- Joins tail motor, boom and fin of a 125 g helicopter.
- Datum: where the motor's axis crosses the boom's; x forward along the boom, y left, z up.
- Motor: 8.5 mm can, 20 mm long, along y, front face at y -6.6, with a 3 mm boss on it. It runs warm. The propeller's hub begins at y -10.
- Thrust: 0.27 N toward +y, which pushes the motor backward.
- Boom: tube of 5 mm outside, 4 mm bore, ending at x 10 and glued in. Above z 0.8 a tongue of it runs on to x 8, and must keep the tail upright.
- Motor lead: comes through the boom with a plug of 4.3 x 3 x 1.4 mm, which must get out on the left.
- Fin: 1.2 mm plate centred on y 0, screwed at x 13.8, z 8 and x 14.4, z -6.
- 20,000 a year.

Every gram here sits far behind the shaft, so the holder is a thin cage in glass-filled nylon, drawn along the motor.

The cage is 10.6 mm across. It grips the first 5 mm of the can at 8.42 mm, then opens with draft and is free of the can 4 mm further on, so the motor presses in easily. Windows let heat out. The thrust pushes the motor back out of its seat, so a boss beside the can takes a screw whose washer head laps the rear face.

The boom's seat is 5.6 mm deep. Behind it a pocket shaped to the tongue stops the tail from twisting. The same pocket, 4 mm across, gives the lead's plug room to turn, and a window on the left, with 4.6 x 2.2 mm free behind the boom's end, lets it out.

Two plates 3 mm thick, above and below the seat, back the fin and take its screws. Slides form the boom seat and the windows that lie across the draw.

The part in FreeCAD (millimetres):

```python
"""Tail holder."""

import math

import FreeCAD as App
import Part
from FreeCAD import Vector

DRAFT = 1
PILOT_D = 1.1
BOSS_D = 3.4
WIDE_PRESS = 0.08
LEAD_IN = 0.3
KEY_PLAY = 0.03
BOOM_D, BOOM_BORE, BOOM_END = 5, 4, 10
KEY_FLAT = 0.8
TAIL_MOTOR_D = 8.5
TAIL_MOTOR_L = 20
TAIL_MOTOR_Y = -6.6
TAIL_GRIP = 5
CAGE_D, CAGE_END, CAGE_WINDOWS, HOLDER_NECK, HOLDER_X1 = 10.6, 12.4, ((-5.4, 2.4), (4, 10.8)), 9.5, 15.6
KEEPER_AT = (4, -4)
LEAD_Z = -0.7
POCKET_X, LEAD_WINDOW = 5.2, (5.4, 10.5, 1.1, 0.3)  # behind the boom's end the long lead's plug turns out through a window: the pocket's floor; from x, to x, half its height, its corners
FIN_T = 1.2
FIN_SCREWS = ((13.8, 8), (14.4, -6))
LUG_W = 3

ORIGIN = Vector(0, 0, 0)
X, Y, Z = Vector(1, 0, 0), Vector(0, 1, 0), Vector(0, 0, 1)
XY = App.Placement()


def outline(plane, corners):
    """A polygon on the plane; a corner (a, b, r) is rounded."""
    points = [Vector(c[0], c[1], 0) for c in corners]
    bends = []
    for i, c in enumerate(corners):
        at = points[i]
        if len(c) == 2:
            bends.append([at])
            continue
        u = (points[i - 1] - at).normalize()
        v = (points[(i + 1) % len(points)] - at).normalize()
        half = u.getAngle(v) / 2
        reach = c[2] / math.tan(half)
        middle = at + (u + v).normalize() * (c[2] / math.sin(half) - c[2])
        bends.append([at + u * reach, middle, at + v * reach])
    edges = []
    for bend, following in zip(bends, bends[1:] + bends[:1]):
        if len(bend) == 3:
            edges.append(Part.Arc(*bend).toShape())
        edges.append(Part.LineSegment(bend[-1], following[0]).toShape())
    sketch = Part.Face(Part.Wire(edges))
    sketch.Placement = plane
    return sketch


def panel(plane, a0, a1, b0, b1, r=0):
    return outline(plane, [(a, b, r) if r else (a, b) for a, b in ((a0, b0), (a1, b0), (a1, b1), (a0, b1))])


def side_view(y):
    """Sketches in (x, z)."""
    return App.Placement(Vector(0, y, 0), App.Rotation(X, 90))


def front_view(x):
    """Sketches in (y, z)."""
    return App.Placement(Vector(x, 0, 0), App.Rotation(Vector(1, 1, 1), 120))


def lead_in(at, into, d):
    """The chamfer at the mouth of a bore."""
    return Part.makeCone(d / 2 + LEAD_IN, d / 2 - 0.05, LEAD_IN + 0.05, at, into)


def key_way(plane):
    """The section of the pocket for the boom's tongue."""
    radius, flat = BOOM_D / 2 + KEY_PLAY, KEY_FLAT - KEY_PLAY
    half = math.sqrt(radius**2 - flat**2)
    left, right = Vector(-half, flat, 0), Vector(half, flat, 0)
    arc = Part.Arc(right, Vector(0, radius, 0), left).toShape()
    pocket = Part.Face(Part.Wire([arc, Part.LineSegment(left, right).toShape()]))
    pocket.Placement = plane
    return pocket


def motor_seat():
    """Half the section of the tail motor's seat: it grips the front of the can, and opens with draft behind."""
    r = (TAIL_MOTOR_D - WIDE_PRESS) / 2
    return outline(XY, [(0, TAIL_MOTOR_Y), (r, TAIL_MOTOR_Y), (r, TAIL_MOTOR_Y + TAIL_GRIP), (r + 0.15, TAIL_MOTOR_Y + TAIL_MOTOR_L), (0, TAIL_MOTOR_Y + TAIL_MOTOR_L)])


def front_window():
    return panel(front_view(0), CAGE_WINDOWS[0][0], -FIN_T / 2 - LUG_W - 0.1, -1.8, 1.8, 0.6)


r, face = CAGE_D / 2, -FIN_T / 2
holder = outline(XY, [(0, TAIL_MOTOR_Y - 1), (r - 0.12, TAIL_MOTOR_Y - 1, 0.6), (r, face), (r - 0.2, CAGE_END), (0, CAGE_END)]).revolve(ORIGIN, Y, 360)
neck = outline(XY, [(2, 0), (2, 4.6), (5, 4.6), (HOLDER_NECK, 3.6), (HOLDER_X1, 3.5), (HOLDER_X1, 0)]).revolve(ORIGIN, X, 360)
holder = holder.fuse(neck).removeSplitter()

# Plates for the fin, above and below the socket
upper = outline(side_view(face), [(2.5, 3), (6, 8.2, 1.5), (12.5, 10.2, 1), (HOLDER_X1, 10.2, 1), (HOLDER_X1, 1), (2.5, 1)])
lower = outline(side_view(face), [(3, -1), (3, -4), (6.2, -5.8, 0.8), (8, -3.6), (12.4, -3.4), (12.8, -7.8, 1.2), (16, -7.8, 1.2), (16, -4.5), (HOLDER_X1, -3.5), (HOLDER_X1, -1)])
for plate in (upper, lower):
    holder = holder.fuse(plate.extrude(Y * -LUG_W)).removeSplitter()
for x, z in FIN_SCREWS:
    holder = holder.cut(Part.makeCylinder(PILOT_D / 2, LUG_W, Vector(x, face, z), -Y))

# Motor seat, the boss for its keeper, and the cooling windows
rear = TAIL_MOTOR_Y + TAIL_MOTOR_L
keeper = Vector(KEEPER_AT[0], rear, KEEPER_AT[1])
boss_r, boss_l = (BOSS_D - 0.4) / 2, rear - face
boss = Part.makeCone(boss_r, boss_r + boss_l * math.tan(math.radians(DRAFT * 0.6)), boss_l, keeper, -Y)
holder = holder.fuse(boss).removeSplitter()
holder = holder.cut(Part.makeCylinder(PILOT_D / 2, 4.6, keeper, -Y))
holder = holder.cut(motor_seat().revolve(ORIGIN, Y, 360))
holder = holder.cut(Part.makeCylinder(3.4 / 2, 2, Vector(0, TAIL_MOTOR_Y, 0), -Y))
for y0, y1 in CAGE_WINDOWS:
    window = panel(App.Placement(Z * -r, App.Rotation()), -2.2, 2.2, y0, y1, 1)
    holder = holder.cut(window.extrude(Z * (2 * r)))
holder = holder.cut(front_window().extrude(X * HOLDER_X1))

# Boom seat with the pocket for its tongue, and the way for the lead
seat_r, seat_l = (BOOM_D + 0.04) / 2, HOLDER_X1 - BOOM_END
holder = holder.cut(Part.makeCone(seat_r, seat_r + seat_l * math.tan(math.radians(DRAFT / 2)), seat_l, Vector(BOOM_END, 0, 0), X))
holder = holder.cut(lead_in(Vector(HOLDER_X1, 0, 0), -X, BOOM_D))
holder = holder.cut(Part.makeCylinder(BOOM_BORE / 2, BOOM_END - POCKET_X, Vector(POCKET_X, 0, 0), X))
holder = holder.cut(key_way(front_view(POCKET_X)).extrude(X * (BOOM_END - POCKET_X)))
x0, x1, half, corner = LEAD_WINDOW
holder = holder.cut(panel(side_view(0), x0, x1, LEAD_Z - half, LEAD_Z + half, corner).extrude(Y * 6))

result = holder.removeSplitter()
Part.show(result)
```
